Inside a welding robot's roll joint, the torch cable has to be kept apart from signal wires and from turning metal. This part leads it through. It stays still while the forearm turns round it, 155° each way at up to 420°/s.

Measure along the roll axis from the inner face of the elbow's rear plate, forward positive.

- Rear: the 4 mm plate has a 32 mm hole with a rubber grommet, 27 mm bore and 8 mm long, reaching 2 mm beyond each face. It may tilt a little.
- Front: a nylon bush turns with the forearm. Its bore is 28.4 mm, and its inner shoulder stands at 309.5.
- Between them is a turning metal tube, 50 mm bore, which an 8 mm wire bundle shares.
- The cable is up to 19.5 mm thick, and is pushed in from one end.

Yearly need: 1,000.

The cable slides inside and the bush rubs outside, so I choose acetal, which runs dry against both. It is turned, 28 mm outside with a 2 mm wall. The 24 mm bore leaves 4.5 mm of play for pushing the cable in. Outside, 11 mm remain to the metal tube on each side, enough for the 8 mm wires.

The guide is 320 mm long. Its front end stops at 308, which is 1.5 mm short of the bush's shoulder. In the bush it has 0.4 mm of play.

At the rear, a groove 27 mm in diameter and 8 mm wide snaps into the grommet and fixes the guide lengthwise, with 1.5 mm of wall left. As the rubber lets it tilt, the front end lines up with the bush. The end corners are chamfered 0.7 mm, so that the cable meets no sharp edge.

CAD program (CadQuery, mm):

```python
"""Torch guide. z = 0 is the inner face of the rear plate, but z points to the rear, against the brief: the front end lies at z = -308."""

import cadquery as cq

PLATE = 4
GUIDE_D = 28
GUIDE_WALL = 2
GUIDE_OUT = 12
GUIDE_L = 320
GUIDE_GROOVE = 27
GUIDE_EASE = 0.7
GROMMET_LIP = 2

groove = (
    cq.Workplane("XY", origin=(0, 0, -GROMMET_LIP))
    .circle((GUIDE_D + 1) / 2)
    .circle(GUIDE_GROOVE / 2)
    .extrude(PLATE + 2 * GROMMET_LIP)
)

guide = (
    cq.Workplane("XY", origin=(0, 0, GUIDE_OUT - GUIDE_L))
    .circle(GUIDE_D / 2)
    .circle(GUIDE_D / 2 - GUIDE_WALL)
    .extrude(GUIDE_L)
    .edges("%CIRCLE")
    .chamfer(GUIDE_EASE)
    .cut(groove)
)

result = guide
```
